A geared motor bends the elbow of a small robot arm. This part passes its torque into one half of the plastic forearm. Datum: the shoulder on the motor's output shaft, z along the elbow axis.

- Shaft: 10 mm, z 0 to 17. Its key is 3 mm wide and 12 long with round ends, centred at z 9, and stands 1.2 mm proud.
- Torque: up to 7.5 N m, both ways, without play.
- Forearm: 22 mm bore from z 21.3 to its outer face at z 28, hollow behind. Six M3 inserts in that face on a 21 mm radius, at 30°, 90° and so on from the key.
- Pivot pin: 9.98 mm, enters from outside as far as z 17.5.
- Ball bearing 6000: inner ring, 15.1 mm across, must rest against this part at z 31. The fixed cheek round it also begins at z 31.
- 40 a year, visible from outside.

The key decides the material. At 7.5 N m it presses with 7.5 / 0.0056 = 1340 N on one flank of the keyway. Of the key's 9 mm straight length, the 4 mm hole for the set screw takes 2.65 mm, as it is wider than the keyway. That leaves 6.35 × 1.2 mm, which makes 176 MPa. Printed plastic would give way; aluminium 6061-T6, which yields at 240 MPa, holds. The hub is turned and reamed, its keyway is broached, and it is anodised red because it shows.

One 10 mm bore runs through all 31 mm, so motor shaft and pivot pin share a single axis. The 21.98 mm boss fills the forearm's bore.

A 72 mm flange, 2.5 mm thick, lies on the forearm's face. Six countersunk M3 screws finish flush in it and carry 7.5 / 0.021 / 6 = 60 N each. That leaves 0.5 mm to the cheek. A raised ring of 15.1 mm bridges this gap and touches only the bearing's inner ring.

The keyway is 0.2 mm deeper than the key. An M4 set screw at z 9 presses on the key and takes out the play.

The part in FreeCAD (millimetres):

```python
"""Elbow hub. Keyed to the gearbox shaft and screwed to the far half of the forearm."""

import math
import FreeCAD as App
import Part
from FreeCAD import Vector

FIT = 0.02
LEAD, EDGE = 0.5, 0.3  # lead-in chamfers of seats and spigots, large and small

ELBOW_SHAFT = 10
KEY_W = 3
KEY_HIGH = 1.2
B6000_INNER = round(10 + 0.32 * (26 - 10), 1)  # over the inner ring
CLEAR = {3: 3.4}
FORK_Y = 31
ELBOW_HUB_D, ELBOW_HUB_T, ELBOW_BOSS, ELBOW_HUB_SCREW_R, ELBOW_SET_Y = 72, 2.5, 22, 21, 9
KEYWAY_R = ELBOW_SHAFT / 2 + KEY_HIGH + 0.2  # DIN 6885
FORE_Y = 28
X, Z = Vector(1, 0, 0), Vector(0, 0, 1)

HUB_SCREW_D = 3
KEY_GRUB_D = 4


def polar(r, angle, z=0):
    return Vector(r * math.cos(math.radians(angle)), r * math.sin(math.radians(angle)), z)


def sink(shape, point, way, d, depth, lead=0):
    """A flat-bottomed hole from point along way, with a lead-in."""
    shape = shape.cut(Part.makeCylinder(d / 2, depth, point, way))
    if lead:
        shape = shape.cut(Part.makeCone(d / 2 + lead, d / 2, lead, point, way))
    return shape


def screw_holes(shape, seats, d, grip):
    """Clearance holes with a countersink."""
    for seat in seats:
        shape = shape.cut(Part.makeCylinder(CLEAR[d] / 2, grip, seat, -Z))
        shape = shape.cut(Part.makeCone(d * 1.12, d / 2, d * 0.62, seat, -Z))
    return shape


face, boss = FORE_Y + ELBOW_HUB_T, (ELBOW_BOSS - FIT) / 2
profile = [(0, 0), (boss - LEAD, 0), (boss, LEAD), (boss, FORE_Y), (ELBOW_HUB_D / 2, FORE_Y), (ELBOW_HUB_D / 2, face),
           (B6000_INNER / 2, face), (B6000_INNER / 2, FORK_Y), (0, FORK_Y), (0, 0)]
hub = Part.Face(Part.makePolygon([Vector(x, 0, z) for x, z in profile])).revolve(Vector(0, 0, 0), Z, 360)

hub = sink(hub, Vector(0, 0, FORK_Y), -Z, ELBOW_SHAFT, FORK_Y, EDGE)
hub = sink(hub, Vector(0, 0, 0), Z, ELBOW_SHAFT, FORK_Y, EDGE)
hub = hub.cut(Part.makeBox(KEYWAY_R, KEY_W, FORK_Y, Vector(0, -KEY_W / 2, 0)))
hub = screw_holes(hub, [polar(ELBOW_HUB_SCREW_R, a, face) for a in range(30, 360, 60)], HUB_SCREW_D, ELBOW_HUB_T)
hub = sink(hub, Vector(ELBOW_BOSS / 2, 0, ELBOW_SET_Y), -X, KEY_GRUB_D, (ELBOW_BOSS - ELBOW_SHAFT) / 2 + 1)

result = hub.removeSplitter()
Part.show(result)
```
